A quadcopter's motors have to be fixed on top of its wooden arms; eight of these mounts are needed a year.

Measured from the motor's axis:
- Motor: base 23 mm across, flat over the inner 20 mm, with M2 threads 4 mm deep at (±6, 0) and (0, ±8). The end of its 3 mm shaft stands 0.3 mm out of the base.
- Arm: spruce, 12 mm wide and flat over the middle 10 mm of its top, with two 2.7 mm holes for M2.5 bolts, 15 mm either side of the axis along the arm.
- The motor's leads leave at 45° between its screws and must point inward at every corner, so the motor sits a quarter turn further round from one corner to the next. One mount has to serve all four.
- Loads: 5 N up in flight, 100 N down from a hand.

The quarter turns decide the shape. A straight bar would fit only every other corner, so the mount is a cross with four 2.7 mm holes on a 30 mm circle. Whichever pair lies along the arm is bolted down, and the other two stay empty.

The motor screws come from below, since the motor covers the top. Their heads must sink in or the mount would rock on the wood, so the holes are countersunk to 4.5 mm, 1.15 mm deep in a 2 mm plate. The cross's arms are 7 mm wide, which leaves 2.15 mm beside each bolt hole. A 5 mm bore clears the shaft end.

The 19 mm hub spreads the hand's 100 N over about 130 mm² of spruce, or 0.8 MPa. Laser-cut 6061-T6 needs no tooling; drilling, tumbling and anodising finish it.

The model, in OpenSCAD:

```openscad
// Cross mount.

$fn = 96;

M2_CLEAR = 2.2;
M25_CLEAR = 2.7;
BOLT_R = 15;
MOUNT_T = 2;
MOUNT_ARM_W = 7;
MOUNT_HUB_D = 19;
MOUNT_BLEND = 2;
MOUNT_BORE = 5;
MOTOR_HOLES = [[6, 0], [-6, 0], [0, 8], [0, -8]];  // M2 on the 12 x 16 motor cross
M2_HEAD = 4.5;

eps = 0.01;

module mount_blank() {
    difference() {
        // blend the inner corners between hub and arms
        offset(r = -MOUNT_BLEND) offset(delta = MOUNT_BLEND) {
            circle(d = MOUNT_HUB_D);
            for (angle = [0, 90])
                rotate(angle)
                    hull()
                        for (x = [-BOLT_R, BOLT_R])
                            translate([x, 0]) circle(d = MOUNT_ARM_W);
        }
        circle(d = MOUNT_BORE);
        for (angle = [0 : 90 : 270])
            rotate(angle) translate([BOLT_R, 0]) circle(d = M25_CLEAR);
    }
}

// Through hole with a 90 degree countersink in the bottom face
module motor_hole() {
    sink = (M2_HEAD - M2_CLEAR) / 2;
    translate([0, 0, -eps]) {
        cylinder(h = MOUNT_T + 2 * eps, d = M2_CLEAR);
        cylinder(h = sink + eps, r1 = M2_HEAD / 2 + eps, r2 = M2_CLEAR / 2);
    }
}

difference() {
    linear_extrude(MOUNT_T) mount_blank();
    for (p = MOTOR_HOLES)
        translate(p) motor_hole();
}
```
